A multirotor's body needs a lid that keeps rain off its top deck and comes away for battery changes. The deck's outline is 471 mm wide at four corner ears, 389 mm at the waist and 619 mm long. A foam seal 5 mm wide and 3 mm high runs round its edge and should be squeezed to 2 mm. Two rails, 11 mm wide and 250 mm long, stand on the deck at 181 mm either side of the centre line; they carry the latch studs and must be joined to the lid's inside.

A satellite receiver 16 mm high stands on the centre line, 100 mm ahead of the middle, and must see the sky through the lid. At each ear, 204 mm sideways and 285 mm lengthwise, an arm's hinge comes through the deck; the arm's cables pass over it, up to 15.3 mm above the deck. Rotor blades pass over the ears: within 410 mm of each rotor axis, at 450 mm sideways and 600 mm lengthwise, nothing may rise more than 30 mm above the deck. 200 are needed a year.

The lid must be light, weatherproof and open to radio signals, which rules out metal and carbon. I choose ASA, which stands sunlight. At 200 a year, a 2 mm sheet formed over one tool suits a shell this large; the wall is taken as 1.8 mm after stretching.

The rim follows the deck with 0.5 mm to spare all round, so it lands on the foam. From there the eaves rise almost upright but lean inward, and the whole shape draws off the tool in one direction. They then flow into a crown 51 mm above the rim. The ears stay low, where the blades pass, but clear the hinges' cables by about 2 mm, and the height is kept for the middle, which also clears the receiver.

The double curvature stiffens the thin sheet without ribs. Each flank has a shallow crease, 1.2 mm deep at its middle, which fades out at both ends. There are no holes: the rails are bonded inside, so nothing can leak from above.

CAD program (FreeCAD, mm):

```python
"""Cover. z = 0 is its rim, 2 mm above the deck; y points to the tail."""

import math
import FreeCAD as App
import Part
from FreeCAD import Vector

COVER_T = 1.8
RIM = [(0, 280), (62, 282), (118, 290), (163, 303), (194, 310), (217, 308), (232, 296), (236, 279), (229, 259), (214, 235), (201, 205), (196, 165), (195, 90), (195, 0)]
EAVES = [(1, 0), (0.995, 16), (0.95, 20)]  # share of the rim's size, height
OVALS = [(165, 240, 29), (115, 185, 51), (20, 45, 51)]  # with the eaves, control points of the ribs' curves, which touch only the first and the last: half width, half length, height
CREASE, CREASE_R = [(184, 32, 1.5), (173, 56, -1.2), (160, 84, 1.5)], 6  # on each flank: x, y and the height of its floor over the dome


def polar(r, angle):
    return r * math.cos(math.radians(angle)), r * math.sin(math.radians(angle))


def quartered(quarter):
    """A whole outline, clockwise, from the corners of its first quarter."""
    half = quarter + [(x, -y) for x, y in reversed(quarter) if y]
    return half + [(-x, y) for x, y in reversed(half) if x]


def rim_points(count=96):
    """Evenly spaced round the cover's rim, clockwise from the tail."""
    rim = [Vector(x, y, 0) for x, y in quartered(RIM)]
    parameters = [0.0]
    for a, b in zip(rim, rim[1:] + rim[:1]):
        parameters.append(parameters[-1] + (b - a).Length)
    curve = Part.BSplineCurve()
    curve.interpolate(Points=rim, PeriodicFlag=True, Parameters=parameters)
    length = curve.length()
    return [curve.value(curve.parameterAtDistance(length * k / count, 0)) for k in range(count)]


def closed_curve(points):
    curve = Part.BSplineCurve()
    curve.interpolate(Points=points, PeriodicFlag=True, Parameters=[float(k) for k in range(len(points) + 1)])
    return Part.Wire([curve.toShape()])


def heading(row, k):
    return (row[(k + 1) % len(row)] - row[k - 1]).normalize()


def dome(wall=0, steps=20):
    """The cover's outer body, or the room inside a wall: ribs rise from the eared rim and flow level into the crown."""
    ribs = []
    rim = rim_points()
    for k, p in enumerate(rim):
        c, s = polar(1, 360 * k / len(rim))
        rib = Part.BezierCurve()
        rib.setPoles([p * size + Vector(0, 0, z) for size, z in EAVES] + [Vector(width * s, length * c, z) for width, length, z in OVALS])
        ribs.append((rib, rib.length()))
    rings = []
    for share in ((j / steps) ** 1.5 for j in range(steps + 1)):
        row, rises = [], []
        for rib, length in ribs:
            point, rise = rib.getD1(rib.parameterAtDistance(length * share, 0))
            row.append(point)
            rises.append(rise if share else Vector(0, 0, 1))
        rings.append(closed_curve([p - rises[k].cross(heading(row, k)).normalize() * wall for k, p in enumerate(row)]))
    return Part.makeLoft(rings, True, False, False, 8)


def crease_points(body):
    """Three points on the axis of the right flank's crease."""
    side = next(f for f in body.Faces if isinstance(f.Surface, Part.BSplineSurface))
    points = []
    for x, y, height in CREASE:
        inside = Part.makeLine(Vector(x, y, 0), Vector(x, y, 100)).common(body)
        top = max((v.Point for v in inside.Vertexes), key=lambda p: p.z)
        normal = side.normalAt(*side.Surface.parameter(top))
        points.append(top + normal * (CREASE_R + height))
    return points


def creases(points, wall=0):
    """The round bars that press a shallow crease into each flank."""
    start, middle, end = points
    path = Part.Arc(start, middle, end).toShape()
    center = path.Curve.Center
    axis = (middle - start).cross(end - middle).normalize()
    inward = (center - start).normalize()
    profile = Part.Face(Part.Wire([Part.makeCircle(CREASE_R + wall)]))
    profile.Placement = App.Placement(start, App.Rotation(inward, axis, inward.cross(axis), "ZXY"))
    bar = profile.revolve(center, axis, math.degrees(path.Length / path.Curve.Radius))
    return [bar, bar.mirror(Vector(0, 0, 0), Vector(1, 0, 0))]


def make_cover():
    body = dome()
    points = crease_points(body)
    room = dome(COVER_T).cut(creases(points, COVER_T))
    return body.cut(creases(points)).cut(room)


result = make_cover()
Part.show(result)
```
